A small indoor robot carries up to 0.5 kg of visitors' equipment on a level panel at its front, held down with cable ties about 1 mm thick. The panel also joins the two frame sides, whose inner faces are 136 mm apart. Measured from the panel's top face and from its rear pair of fixing holes, each side has M3 holes 7 mm down, at 0 and 27 mm forward; screws enter from outside and the inside cannot be reached with a spanner. Make 200 a year.

Half a kilogram is only 5 N, so stiffness between the sides is easily had from thin sheet: 1.5 mm aluminium 5052-H32, laser-cut and folded. With the whole load at mid-span, the moment is 5 x 136 / 4 = 170 N mm. Where three slots cross the section, 58 mm of width is left, and the stress stays below 8 MPa.

Each end folds down into a tab 60 mm long and 12 mm high. Two 4.2 mm holes in it hold clinch nuts, so the screws need no spanner inside.

Seven slots, all 3.2 mm wide, let ties pass at many places: four of 52 mm in the main area and three along the front. They run across the robot, in line with the span, so they cut little out of the loaded section. The front edge carries on 8 mm past the tabs as a flat lip with rounded corners.

CAD program (build123d, mm):

```python
"""Bonnet, drawn upside down: its top face is z = 0, the tabs point to +z and the robot's front is +y. The rear pair of fixing holes is at y = -10."""

import math
from itertools import product as grid
from build123d import *

SIDES = (1, -1)
CLINCH_HOLE = 4.2
SLOT_W = 3.2
SHEET_T = 1.5
INNER_X = 68
TAB_H, TAB_SCREW_H = 12, 7  # the screws stand off the bend for their nuts
PLATE_X = INNER_X - 2 * SHEET_T  # a cross plate is flat as far as this
BONNET_L = 60
BONNET_SCREWS = (-10, 17)
BONNET_LIP_L = 8
BONNET_LIP_X = 60
BONNET_SLOT_Y, BONNET_SLOT_X, LIP_SLOT_Y, LIP_SLOTS = (-15, 19), (7, 59), 33, [(-58, -26), (-20, 20), (26, 58)]


def outline(corners):
    """A face through corners (x, y, radius)."""
    with BuildSketch() as sketch:
        Polygon(*[c[:2] for c in corners], align=None)
        for x, y, radius in corners:
            if radius:
                fillet(sketch.vertices().sort_by_distance((x, y, 0))[0], radius)
    face = sketch.face()
    return face if face.normal_at().Z > 0 else -face


def holes(places, d):
    with Locations(*places):
        Circle(d / 2, mode=Mode.SUBTRACT)


def slot(a, b, width=SLOT_W):
    """A round-ended slot from end a to end b."""
    run = Vector(b) - Vector(a)
    with Locations((Vector(a) + Vector(b)) / 2):
        SlotOverall(run.length, width, rotation=math.degrees(math.atan2(run.Y, run.X)), mode=Mode.SUBTRACT)


def flange(t, edge, bores=()):
    """A right-angle bend along x and its leg. The leg's outside is y = 0, the plate's outside z = 0; edge lists the leg's free corners (x, z, radius) from low x to high."""
    x0, x1 = edge[0][0], edge[-1][0]
    with BuildPart() as part:
        with BuildSketch(Plane.YZ.offset(x0)):
            with Locations((2 * t, 2 * t)):
                Circle(2 * t)
                Circle(t, mode=Mode.SUBTRACT)
            Rectangle(2 * t, 2 * t, align=(Align.MIN, Align.MIN), mode=Mode.INTERSECT)
        extrude(amount=x1 - x0)
        with BuildSketch(Plane.XZ):
            add(outline([(x0, 2 * t, 0), *edge, (x1, 2 * t, 0)]))
            for x, z, d in bores:
                holes([(x, z)], d)
        extrude(amount=-t)
    return part.part


def straight(width, height, corner=2):
    return [(-width / 2, height, corner), (width / 2, height, corner)]


def cross_plate(face, length, screws):
    """A plate between the side plates, with a tab for two clinch nuts bent up at each end."""
    with BuildPart() as part:
        extrude(face, SHEET_T, dir=(0, 0, 1))
        for side in SIDES:
            with Locations(Location((side * INNER_X, 0, 0), (0, 0, side * 90))):
                add(flange(SHEET_T, straight(length, TAB_H), [(side * y, TAB_SCREW_H, CLINCH_HOLE) for y in screws]))
    return part.part


half = BONNET_L / 2
side = [(PLATE_X, -half, 0), (PLATE_X, half, 0), (PLATE_X - 1, half + BONNET_LIP_L / 2, 2), (BONNET_LIP_X, half + BONNET_LIP_L, 2)]
with BuildSketch() as face:
    add(outline([*side, *[(-x, y, r) for x, y, r in side[::-1]]]))
    for s, y in grid(SIDES, BONNET_SLOT_Y):
        slot(*[(s * x, y) for x in BONNET_SLOT_X])
    for ends in LIP_SLOTS:
        slot(*[(x, LIP_SLOT_Y) for x in ends])

result = cross_plate(face.sketch, BONNET_L, BONNET_SCREWS)
```
